- Foot of a six-axis robot arm: holds the lowest joint on a stand and lets the supply in. 500 a year.
- Datum: stand face z = 0, vertical axis, connector at 0°.
- Stand: M8 bolts on a 132 mm circle at 45°, 135°, 225° and 315°. Dowels, 6 mm and 5 high, at (50, ±35) and on a 123 circle at -143°.
- Joint above: 116 mm round, shoulder at z = 61. Its 96 h6 spigot hangs 14 down, with sixteen radial M4 threads at z = 55.5, the first at 11.25°, and a 3 mm pin at z = 58.4, 180°. Below z = 52 it thins to 93.9 and carries a 1.5 mm O-ring at z = 49.2, which keeps the mist out. A 12 mm rubber band, stretched to 112 bore, hides the screws.
- Connector: plate 55 from the axis, centre z = 21, body 19.6, M3 screws at 28 × 22, wires inward.
- Floor cover: 104.4 disc, 1.5 thick, four M3 on a 97.5 circle.
- Load: 204 N m peak, tilting or twisting. Coolant mist.

Everything but the feet is round, so I turn the base from thick 6061-T6 tube, mill the foot and anodise it. The lathe leaves a cone round the bottom, and milling cuts that down to four lobes, one round each bolt. A 204 N m tilt pulls hardest along a diagonal, where one bolt works against the one 132 mm across: 204 / 0.132 = 1.5 kN, light work for M8 on a 15 mm thick seat.

The top is a 96 H6 socket. Each radial screw sits in a flat-floored pocket with 3.8 mm of wall under its head, and the band covers the pockets. A slot takes the pin.

A 90 mm bore leaves room for the connector's wires to turn upward. The connector sits on a milled flat, where its 8.5 mm deep screw holes stay blind. Underneath, a 105 mm recess, 4 deep, sinks the cover and its screw heads. Three 6.02 mm slots, 5.5 deep, drop over the dowels.

The model, in FreeCAD:

```python
"""Base."""

import math
import FreeCAD as App
import Part
from FreeCAD import Vector

SHOULDER_Z = 129.5
R, SEAM_Z, BAND, BAND_WIDE = 58, -68.5, 2, 12
SPIGOT_R, SPIGOT, FIT = 48, 14, 9
SEAM_SCREWS, SCREW, SEAM_SCREW_AT = 16, 4, 5.5  # seam under the band
METRIC = {3: (0.5, 2.5, 3.4, 5.5, 2.5, 5.8), 4: (0.7, 3.3, 4.5, 7, 3, 7.5), 8: (1, 7, 9, 13, 6, 15)}
LEAD_IN = 0.5  # chamfer of spigots and seats
PIN_ANGLE, PIN_SLOT, PIN_SLOT_DEEP = 0, 3.04, 4.5
POCKET_R = 2.5  # corner of the flat-floored pocket that each of a seam's screws sits in
TIP_STEP, RAMP, RAMP_ANGLE = 1, 0.7, 30  # the spigot's O-ring sits on a thinner tip, passes the screw holes untouched and is squeezed by a ramp
RIB_ANGLES = (45, 135, 225, 315)
TIP_R = SPIGOT_R - TIP_STEP
HEAD_R = R - BAND - SCREW - 0.2  # where the heads of a seam's screws bear
POCKET_WIDE, POCKET_DEEP = METRIC[SCREW][5] + 2 * POCKET_R, SEAM_SCREW_AT + METRIC[SCREW][5] / 2
SEAM_ANGLES = [(k + 0.5) * 360 / SEAM_SCREWS for k in range(SEAM_SCREWS)]
BASE_FLATS, BASE_FLAT_TOP = 110, 46
BASE_TOP = SHOULDER_Z + SEAM_Z
BOLT_CIRCLE = 132
BOLT_SPOT = 15
BOLT_SEAT_Z = 15
LOBE_R, LOBE_BLEND, LOBE_TIP_R, LOBE_TIP_Z, LOBE_ROOT_Z = 9.5, 35, 76, 15.5, 30
RECESS_D, RECESS, BASE_BORE, BASE_NECK, BASE_NECK_Z = 105, 4, 90, 84, 42
SLOT, SLOT_DEEP, SLOT_X, SLOT_SPAN, SLOT_CIRCLE, SLOT_ANGLE = 6.02, 5.5, 50, 70, 123, -143
COVER_CIRCLE = 97.5
COVER_THREAD, INLET_THREAD = (6, 7.5), (7, 8.5)  # tapped and drilled depth
INLET_Z = 21
INLET_HOLE = 20
INLET_SCREWS = (28, 22)
O = Vector(0, 0, 0)
X = Vector(1, 0, 0)
Z = Vector(0, 0, 1)


def polar(r, angle, z=0):
    return Vector(r * math.cos(math.radians(angle)), r * math.sin(math.radians(angle)), z)


def turned(*corners):
    """Round piece from its half section. A corner is (r, z)."""
    points = [Vector(r, 0, z) for r, z in corners]
    return Part.Face(Part.makePolygon(points + points[:1])).revolve(O, Z, 360)


def tapped_hole(d, thread, drilled, at, way):
    """A thread running from a point, over its tap drill's hole."""
    return Part.makeCylinder(d / 2, thread, at, way).fuse(Part.makeCylinder(METRIC[d][1] / 2, drilled, at, way))


def sunk_hole(d, below, above, counterbore, at):
    """Clearance hole under a screw's seat, and the counterbore over it."""
    hole = Part.makeCylinder(METRIC[d][2] / 2, below, at, -Z)
    return hole.fuse(Part.makeCylinder(counterbore / 2, above, at, Z))


def ramp_z():
    """Where the ramp in a collar's socket begins and ends."""
    return -FIT - 0.2, -FIT - 0.2 - RAMP / math.tan(math.radians(RAMP_ANGLE))


def collar_cuts():
    """What is cut for a seam's collar, whose end lies on z = 0: band seat, stepped socket, a pocket and a hole for each screw, and the pin's slot.
    The screws pull the collar onto its close spigot, and friction carries the seam's load."""
    (ledge, throat), floor = ramp_z(), -SPIGOT - 0.5
    cuts = [
        turned((R - BAND, -BAND_WIDE), (R + 1, -BAND_WIDE), (R + 1, 1), (R - BAND, 1)),
        turned((0, 1), (SPIGOT_R + LEAD_IN + 1, 1), (SPIGOT_R, -LEAD_IN), (SPIGOT_R, ledge), (TIP_R + RAMP, ledge),
               (TIP_R, throat), (TIP_R, floor), (0, floor)),
    ]
    pocket = Part.makeBox(4 * POCKET_R, POCKET_WIDE, POCKET_DEEP + 1, Vector(HEAD_R, -POCKET_WIDE / 2, -POCKET_DEEP))
    inner = [e for e in pocket.Edges if e.BoundBox.ZLength > POCKET_DEEP and e.CenterOfMass.x < HEAD_R + 0.1]
    pocket = pocket.makeFillet(POCKET_R, inner)
    for a in SEAM_ANGLES:
        cuts.append(pocket.rotated(O, Z, a))
        cuts.append(Part.makeCylinder(METRIC[SCREW][2] / 2, HEAD_R - SPIGOT_R + 1,
                                      polar(SPIGOT_R - 1, a, -SEAM_SCREW_AT), polar(1, a)))
    pin_slot = Part.makeBox(R - SPIGOT_R + 1, PIN_SLOT, PIN_SLOT_DEEP + 1, Vector(SPIGOT_R - 1, -PIN_SLOT / 2, -PIN_SLOT_DEEP))
    cuts.append(pin_slot.rotated(O, Z, PIN_ANGLE))
    return cuts


def base_outline():
    """The foot from above: a round with four lobes blended into it."""
    round_r, lobe_at = R - 0.1, BOLT_CIRCLE / 2
    far, near = round_r + LOBE_BLEND, LOBE_R + LOBE_BLEND
    spread = math.degrees(math.acos((far**2 + lobe_at**2 - near**2) / (2 * far * lobe_at)))

    def blend(lobe, angle):
        """Root, middle and tip of the blend whose centre lies at an angle."""
        centre = polar(far, angle)
        root = polar(round_r, angle)
        tip = lobe + (centre - lobe) * (LOBE_R / near)
        middle = root + tip - centre * 2
        middle.normalize()
        return root, centre + middle * LOBE_BLEND, tip

    edges = []
    for a in RIB_ANGLES:
        lobe = polar(lobe_at, a)
        root_1, middle_1, tip_1 = blend(lobe, a - spread)
        root_2, middle_2, tip_2 = blend(lobe, a + spread)
        edges += [
            Part.Arc(root_1, middle_1, tip_1).toShape(),
            Part.Arc(tip_1, polar(lobe_at + LOBE_R, a), tip_2).toShape(),
            Part.Arc(tip_2, middle_2, root_2).toShape(),
            Part.Arc(root_2, polar(round_r, a + 45), polar(round_r, a + 90 - spread)).toShape(),
        ]
    return Part.Face(Part.Wire(edges))


def base_slots():
    """The three locating slots: centre of the round end, and the way each opens."""
    return [(Vector(SLOT_X, side * SLOT_SPAN / 2, 0), 0) for side in (1, -1)] + [(polar(SLOT_CIRCLE / 2, SLOT_ANGLE), SLOT_ANGLE)]


def base_blank(lobes):
    """The turned base, with the pockets, holes and slot of its collar; its cone is cut down to lobes."""
    slope = (LOBE_ROOT_Z - LOBE_TIP_Z) / (LOBE_TIP_R - R)
    top = LOBE_ROOT_Z + 2 * slope
    part = turned((0, 0), (LOBE_TIP_R, 0), (LOBE_TIP_R, LOBE_TIP_Z), (R - 2, top), (0, top))
    part = part.common(lobes.extrude(Vector(0, 0, BASE_TOP)))
    part = part.fuse(Part.makeCylinder(R, BASE_TOP)).removeSplitter()
    part = part.cut(turned((0, 0), (RECESS_D / 2 + 0.3, 0), (RECESS_D / 2, 0.3), (RECESS_D / 2, RECESS), (BASE_BORE / 2, RECESS),
                           (BASE_BORE / 2, BASE_NECK_Z), (BASE_NECK / 2, BASE_NECK_Z + 3), (BASE_NECK / 2, BASE_TOP), (0, BASE_TOP)))
    for cut in collar_cuts():
        part = part.cut(cut.rotated(O, Z, 180).translated(Vector(0, 0, BASE_TOP)))
    return part


part = base_blank(base_outline())

flat = Part.makeBox(10, 40, BASE_FLAT_TOP, Vector(BASE_FLATS / 2, -20, 0))
for a in (0, 90, 180, 270):
    part = part.cut(flat.rotated(O, Z, a))

for a in RIB_ANGLES:
    part = part.cut(sunk_hole(8, BOLT_SEAT_Z, LOBE_ROOT_Z, BOLT_SPOT, polar(BOLT_CIRCLE / 2, a, BOLT_SEAT_Z)))

w = SLOT / 2
slot = Part.Face(Part.Wire([
    Part.Arc(Vector(0, w, 0), Vector(-w, 0, 0), Vector(0, -w, 0)).toShape(),
    Part.LineSegment(Vector(0, -w, 0), Vector(20, -w, 0)).toShape(),
    Part.LineSegment(Vector(20, -w, 0), Vector(20, w, 0)).toShape(),
    Part.LineSegment(Vector(20, w, 0), Vector(0, w, 0)).toShape(),
])).extrude(Vector(0, 0, SLOT_DEEP))
for at, way in base_slots():
    part = part.cut(slot.rotated(O, Z, way).translated(at))

for a in RIB_ANGLES:
    part = part.cut(tapped_hole(3, *COVER_THREAD, polar(COVER_CIRCLE / 2, a, RECESS), Z))

part = part.cut(Part.makeCylinder(INLET_HOLE / 2, 15, Vector(BASE_FLATS / 2, 0, INLET_Z), -X))
for y in (-INLET_SCREWS[0] / 2, INLET_SCREWS[0] / 2):
    for z in (-INLET_SCREWS[1] / 2, INLET_SCREWS[1] / 2):
        part = part.cut(tapped_hole(3, *INLET_THREAD, Vector(BASE_FLATS / 2, y, INLET_Z + z), -X))

result = part.removeSplitter()
Part.show(result)
```
